Six small blocks join a robot's 3 mm ABS door surround to the flat steel frame behind it, three on each side. Measured from a 4.5 mm hole in the 2 mm frame, through which an M4 × 10 screw comes forward, the surround's inner face is an upright curve of 72 mm radius, centred 63 mm inboard and 1.4 mm ahead of the frame's front; a 10 mm hinge shaft turns 18 mm inboard and 43 mm ahead. The uppermost pair also takes a 2.9 mm tapping screw through the surround, square to the curve and 20° round from the flank. The joint is undone for repairs and carries only the surround's weight and knocks; 1,200 a year.

ABS is chosen because the block is bonded to an ABS surround, and like bonds to like. It is cut from 15 mm plate: one face follows the surround's curve with 0.1 mm left for adhesive, the foot is flat and stands on the frame. At 38 mm long it has a generous bond area, and its straight inner side, 8 mm inboard of the screw, stays over 6 mm clear of the hinge shaft.

The M4 screw is undone in service, so it gets a metal threaded insert: a 5 mm hole, 14 mm deep, from the foot, with over 5 mm of plastic on both sides.

A 2.2 mm pilot hole, 8 mm deep, enters square to the curve at 20°, and passes ahead of the insert's hole. Only the top pair needs it, but all six have it, so there is one piece to make and stock, usable on either side when turned over.

The part in OpenSCAD (millimetres):

```openscad
// Jamb block, drawn in its place on the robot's right side: x outboard from the robot's middle, y ahead, z up from the block's mid-height.
// The screw's hole in the frame meets the foot at (266, 276, 0).

$fn = 96;
eps = 0.01;

BOND = 0.1;
WALL = 3;
HALF_W = 285;
FRONT = 375;
WAIST_Y = 25;
TAPER = 1.5;  // the sides taper by the forming tool's draft
FRONT_R = 1000;
FRONT_CORNER = 75;
MOUTH_Y = 274;
MOUTH_T = 2;
INSERT_D = 5;
INSERT_DEPTH = 14;
JAMB_X = 266;
JAMB_T = 15;
JAMB_L = 38;
JAMB_ANGLE = 20;
TAPPING_PILOT = 2.2;
TAPPING_DEPTH = 8;

function polar(radius, degrees) = radius * [cos(degrees), sin(degrees)];

// The centre of the front corner, tangent to the bowed end and the tapered side.
function corner_centre(y = FRONT, steps = 12) =
    let (
        x = HALF_W - abs(y - WAIST_Y) * tan(TAPER) - FRONT_CORNER / cos(TAPER),
        next_y = FRONT - FRONT_R + sqrt(pow(FRONT_R - FRONT_CORNER, 2) - x * x)
    )
    steps > 1 ? corner_centre(next_y, steps - 1) : [x, next_y];

// The body's outline about its front right corner: a round corner and a side that tapers from the waist.
module plan(inset = 0) {
    front = corner_centre();
    end_angle = atan2(front.y - FRONT + FRONT_R, front.x);
    polygon(concat(
        [[0, WAIST_Y], [HALF_W - inset / cos(TAPER), WAIST_Y]],
        [for (i = [0 : $fn])
            front + polar(FRONT_CORNER - inset, TAPER + (end_angle - TAPER) * i / $fn)]
    ));
}

// A place on the front corner, so many degrees round from the flank, with z out of the skin.
module at_corner(degrees, inset = 0) {
    translate(corner_centre())
        rotate(degrees)
            translate([FRONT_CORNER - inset, 0, 0])
                rotate([0, 90, 0])
                    children();
}

module rounded_box(x0, x1, y0, y1, radius) {
    offset(r = radius)
        offset(delta = -radius)
            translate([x0, y0])
                square([x1 - x0, y1 - y0]);
}

y = MOUTH_Y + MOUTH_T;

difference() {
    linear_extrude(height = JAMB_T, center = true)
        intersection() {
            rounded_box(JAMB_X - 8, 300, y, y + JAMB_L, 2);
            plan(WALL + BOND);
        }

    translate([JAMB_X, y - eps, 0])
        rotate([-90, 0, 0])
            cylinder(d = INSERT_D, h = INSERT_DEPTH + eps);

    // the top pair take a screw through the surround
    at_corner(JAMB_ANGLE, WALL + BOND)
        translate([0, 0, -TAPPING_DEPTH])
            cylinder(d = TAPPING_PILOT, h = TAPPING_DEPTH + eps);
}
```
